Nine bearing balls must be kept evenly apart while they roll between two rings. Measure from the plane of the ball centres.

1. Balls: 9.525 mm, every 40° on a 46 mm circle, each free to spin.
2. The part goes in from the back after the balls are in place, and must stay there without loose fasteners.
3. It may touch neither ring: the inner is 39.7 mm across and the outer 52.2 mm inside.
4. Seals stand 6.6 mm away on both sides.
5. It circles at about 0.4 of shaft speed, so up to 2,500 r/min, in lithium grease at -20 to 120 °C.
6. Make 50,000 a year.

Going in from one side, after the balls, suggests a snap-on comb. At 50,000 a year it is injection moulded, in PA6-GF30, which is stiff when hot and still lets short prongs flex.

Each ball sits in a 9.7 mm spherical cup, and the nine cups together centre the cage, so it needs no guidance from the rings. The cup closes to 9.2 mm beyond the ball's middle. The prongs therefore spring about 0.16 mm a side to pass the ball, and a 20° flare leads them on.

A 2 mm rib joins the cups at the back, with 0.8 mm fillets at the prong roots. The back lies 5.9 mm from the ball plane, 0.7 mm short of the seal. The section is 3.4 mm wide, tapering 1° a side for draft, and leaves 1.4 mm to either ring. In the mould, blades behind the prongs draw out first, so that the prongs can spring off the core.

CAD program (CadQuery, mm):

```python
"""Cage. A rib with a spherical cup for each ball, so that the balls centre it; two prongs snap over each ball."""

import math
import cadquery as cq

BALLS = 9
PITCH_D = 46
CAGE_W, CAGE_BACK, CAGE_RIB, CAGE_DRAFT = 3.4, 5.9, 2, 1  # the cups leave it 0.2 to swell outward
CUP_D, CUP_WALL, CUP_MOUTH, PRONG_H, PRONG_LEAD, PRONG_ROOT_R = 9.7, 1, 9.2, 2.6, 20, 0.8


def cup_form():
    """The room of one ball: a sphere with a flared mouth."""
    throat = math.sqrt(CUP_D ** 2 - CUP_MOUTH ** 2) / 2
    flare = PRONG_H * math.tan(math.radians(PRONG_LEAD))
    mid = CUP_D / 2 * math.sqrt(0.5)
    return (
        cq.Workplane("XZ")
        .moveTo(0, -CUP_D / 2)
        .threePointArc((mid, -mid), (CUP_MOUTH / 2, throat))
        .lineTo(CUP_MOUTH / 2 + flare, throat + PRONG_H)
        .lineTo(0, throat + PRONG_H)
        .close()
        .revolve(360, (0, 0, 0), (0, 1, 0))
    )


cup = cup_form().val()
cups = (
    cq.Workplane("XY")
    .polarArray(PITCH_D / 2, 0, 360, BALLS)
    .eachpoint(lambda loc: cup.moved(loc), True)
)

blocks = (
    cq.Workplane("XY", origin=(0, 0, -CAGE_BACK))
    .polarArray(PITCH_D / 2, 0, 360, BALLS)
    .rect(CAGE_W + 3 * PRONG_ROOT_R, CUP_D + 2 * CUP_WALL)
    .extrude(CAGE_BACK + PRONG_H, taper=CAGE_DRAFT)
)

top_w = CAGE_W - 2 * (CAGE_BACK + PRONG_H) * math.tan(math.radians(CAGE_DRAFT))
ring = (
    cq.Workplane("XZ")
    .polyline([
        (PITCH_D / 2 - CAGE_W / 2, -CAGE_BACK),
        (PITCH_D / 2 + CAGE_W / 2, -CAGE_BACK),
        (PITCH_D / 2 + top_w / 2, PRONG_H),
        (PITCH_D / 2 - top_w / 2, PRONG_H),
    ])
    .close()
    .revolve(360, (0, 0, 0), (0, 1, 0))
)

cage = (
    cq.Workplane("XY", origin=(0, 0, -CAGE_BACK))
    .circle(PITCH_D)
    .extrude(CAGE_RIB)
    .union(blocks)
    .edges("%LINE")
    .filter(lambda e: abs(e.Center().z - (CAGE_RIB - CAGE_BACK)) < 0.01)
    .fillet(PRONG_ROOT_R)
    .intersect(ring)
    .cut(cups)
)

result = cage
```
